Our robot's 22 kg battery pack stands in a tray that stops it from sliding. What's missing is the part that keeps it from jumping out.

Datum: middle of the pack's top. The pack is 236 mm across. On each side stands a steel cheek, 40 mm wide, its inner face 130 mm from the middle. Each cheek has two M6 threads, 29 and 51 mm above the pack's top. A foam pad, 200 mm long and 10 mm thick, goes between your part and the pack, and should be squeezed to 7 mm.

The pack's two handles leave 156 mm free between them, along the robot. Allow for 1 g net upward, about 220 N. The pack is changed on a bench every few years, with hand tools. 100 a year, in a damp place under the floor.

A strip across the pack, with an ear folded up at each end, reaches the cheeks' threads directly. The ears point up, so the screws go in above the pack, where there is room for a key.

The strip is 40 mm wide, like the cheeks, and passes easily between the handles. It is laser-cut from 3.04 mm S235. As a beam resting on its ends, 260 mm apart, with the load spread over the pad's 200 mm, it sees 110 N × (130 − 50) mm = 8.8 N·m, which gives 143 MPa in its 62 mm³: about 60% of the yield.

Over the ears it measures 259.2 mm, 0.4 mm short of each cheek. It drops in without force, and the screws close the gap. The 6.6 mm holes lie 22 and 44 mm above its underside, which puts that underside 7 mm over the pack and sets the pad's squeeze without measuring. Powder coating keeps rust off.

The model, in OpenSCAD:

```openscad
// Battery strap. The origin is the middle of its underside, 7 mm above the pack's top; x runs along the robot, z up.

$fn = 96;

SHEET = 3.04;
CLEAR_6 = 6.6;  // hole for an M6 screw
STRAP_W = 40;
STRAP_EAR = 55;
STRAP_SCREWS = [22, 44];
CRADLE_Y = 130;
STRAP_PLAY = 0.4;
eps = 0.01;

half = CRADLE_Y - STRAP_PLAY;  // to the outside of the ears

// Block from bottom to top, with its two lower corners rounded.
module rounded_block(half_width, bottom, top, radius) {
    hull() {
        for (side = [-1, 1])
            translate([side * (half_width - radius), bottom + radius])
                circle(radius);
        translate([-half_width, bottom + radius])
            square([2 * half_width, top - bottom - radius]);
    }
}

// Sheet bent at right angles into a U, with that inside radius.
module bent_section(thickness, radius) {
    difference() {
        rounded_block(half, 0, STRAP_EAR, radius + thickness);
        rounded_block(half - thickness, thickness, STRAP_EAR + eps, radius);
    }
}

difference() {
    rotate([90, 0, 90])
        linear_extrude(STRAP_W, center = true)
            bent_section(SHEET, SHEET);
    for (z = STRAP_SCREWS)
        translate([0, 0, z])
            rotate([90, 0, 0])
                cylinder(h = 2 * CRADLE_Y, d = CLEAR_6, center = true);
}
```
